This wall closes one side of a small rail tractor's folded body and carries two axle bearings. Datum: mid-length, top of the floor sheet, outer face of the wall.

- Space in the body: 515.4 mm between the end walls, 169.4 mm from the floor to the top lip.
- 4 mm rivets, all 14 mm in from the outer face: floor at ±90 and ±235, top at ±225, each end wall at heights 59.7 and 123.7.
- Axles at ±176.2, height 47.7. A 26 mm hub nose passes through; a rubber lip runs on the outer face to 36 mm diameter.
- Flanged bearings inside, two M6 bolts each, 56 mm apart horizontally.
- A key reaches the bearings' set screws through the floor, 18.8 mm in.
- Outside bracket: 4 mm rivets at ±21, height 86.7. One M5 nut at 0, height 13.7.
- Each bearing: 160 N up, 160 N lengthwise.
- Light rain; 200 a year.

The bearing loads are small. What matters is a flat wall that stays square and can be riveted on all four sides. A shallow pan does both: 2.28 mm aluminium with 22 mm lips folded inward. The lips stiffen the wall and leave 8 mm from each rivet's centre to the edge.

The lips stop short of the corners, so the folds do not tear; the gaps are sealed after riveting. The axle holes are 28 mm, 1 mm clear of the hub nose all round, and leave a flat ring for the rubber lip. Powder coat gives that lip a smooth track and protects the sheet.

In the lower lip, a 7 mm slot at each axle lets the key through to the set screws. It is open to the lip's edge and wider than the key needs, so small errors in folding do not block it. Laser cutting places both bearings' holes in one set-up, which keeps the axles parallel. The M5 clinch nut's hole is left free of paint.

The pan is 0.8 mm shorter and 0.8 mm lower than the space in the body: it measures 514.6 x 168.6 mm outside. Paint on the pan and the body takes up about 0.3 mm each way, and folding errors add to that, so a pan of the full 515.4 x 169.4 mm would jam or bow the wall. It stands on the floor, which keeps the axles at their height, and has 0.4 mm free at each end and 0.8 mm at the top. All holes are placed from the datum, and the rivets draw the lips home.

The part in CadQuery (millimetres):

```python
"""Left side plate, drawn as if on the tractor's right; half a turn about z brings it to the left.

x = 0 is the tractor's middle, 323 inside the wall's outer face; y = 0 is mid-length; z = 0 lies 56.28 below the top of the floor sheet.
"""

import cadquery as cq

CHAIN_PITCH = 9.525  # roller chain 06B-1, ISO 606
WHEELBASE = 37 * CHAIN_PITCH
AXLE_Y = WHEELBASE / 2
FLANGE_R = 104
AXLE_Z = FLANGE_R
SHEET = 2.28
BELLY, BODY_W, BODY_L, BODY_TOP = 54, 646, 520, 228
FLOOR = BELLY + SHEET
SIDE_LIP = 22
ROOM = 0.8  # the pan is so much shorter and lower than the space in the body, for paint and folding errors
SIDE_X, END_Y = BODY_W / 2, BODY_L / 2
RIVET_X = SIDE_X - 14
STAY_RIVETS = [(-21, 143), (21, 143)]
DECK_TOP, SIDE_SCREW = BODY_TOP - SHEET, (0, 70)
BEARING_BOLTS = 56
BEARING_X = SIDE_X - SHEET
GRUB_Z, KEY_HOLE = 16.5, 5  # a hexagon key reaches the bearings' set screws through the belly, which drains there too
HUB_NOSE_D = 26


def bent(workplane, low, high):
    """Section of the bent sheet, a wall with a lip at either end, low and high being the lips' outer faces; inside radius SHEET."""
    lip, bend, inside = SIDE_X - SIDE_LIP, SIDE_X - 2 * SHEET, SIDE_X - SHEET
    return (
        workplane.moveTo(lip, low)
        .lineTo(bend, low)
        .tangentArcPoint((SIDE_X, low + 2 * SHEET), relative=False)
        .lineTo(SIDE_X, high - 2 * SHEET)
        .tangentArcPoint((bend, high), relative=False)
        .lineTo(lip, high)
        .lineTo(lip, high - SHEET)
        .lineTo(bend, high - SHEET)
        .tangentArcPoint((inside, high - 2 * SHEET), relative=False)
        .lineTo(inside, low + 2 * SHEET)
        .tangentArcPoint((bend, low + SHEET), relative=False)
        .lineTo(lip, low + SHEET)
        .close()
    )


def bores(workplane, d, spots, reach):
    """Round holes square to a workplane, to be subtracted."""
    return workplane.pushPoints(spots).circle(d / 2).extrude(reach, both=True)


WALL_X = SIDE_X - SHEET / 2
FLOOR_RIVETS = [(RIVET_X, y) for y in (-235, -90, 90, 235)]
END_RIVETS = [(RIVET_X, z) for z in (116, 180)]
TOP_RIVETS = [(RIVET_X, y) for y in (-225, 225)]
BEARING_HOLES = [(y + v, AXLE_Z) for y in (-AXLE_Y, AXLE_Y) for v in (-BEARING_BOLTS / 2, BEARING_BOLTS / 2)]
KEY_HOLES = [(BEARING_X - GRUB_Z, y) for y in (-AXLE_Y, AXLE_Y)]
BOTTOM = cq.Workplane("XY", origin=(0, 0, BELLY))
TOP = cq.Workplane("XY", origin=(0, 0, BODY_TOP))
WALL = cq.Workplane("YZ", origin=(WALL_X, 0, 0))

low, high, end = FLOOR, DECK_TOP - ROOM, END_Y - ROOM / 2 - SHEET  # it stands on the floor
plate = bent(cq.Workplane("XZ"), low, high).extrude(END_Y - 4 * SHEET, both=True)
ends = bent(cq.Workplane("XY", origin=(0, 0, FLOOR + 3 * SHEET)), -end, end).extrude(DECK_TOP - FLOOR - 6 * SHEET)
key_slots = (
    BOTTOM.pushPoints([(x - 3, y) for x, y in KEY_HOLES])
    .slot2D(6 + KEY_HOLE + 2, KEY_HOLE + 2)
    .extrude(6, both=True)
)
plate = (
    plate.union(ends)
    .cut(bores(BOTTOM, 4.2, FLOOR_RIVETS, 6))
    .cut(key_slots)
    .cut(bores(TOP, 4.2, TOP_RIVETS, 6))
    .cut(bores(cq.Workplane("XZ"), 4.2, END_RIVETS, 1000))
)
holes = [(HUB_NOSE_D + 2, [(-AXLE_Y, AXLE_Z), (AXLE_Y, AXLE_Z)]), (6.6, BEARING_HOLES), (4.2, STAY_RIVETS), (6.4, [SIDE_SCREW])]
for d, spots in holes:
    plate = plate.cut(bores(WALL, d, spots, SHEET))

result = plate
```
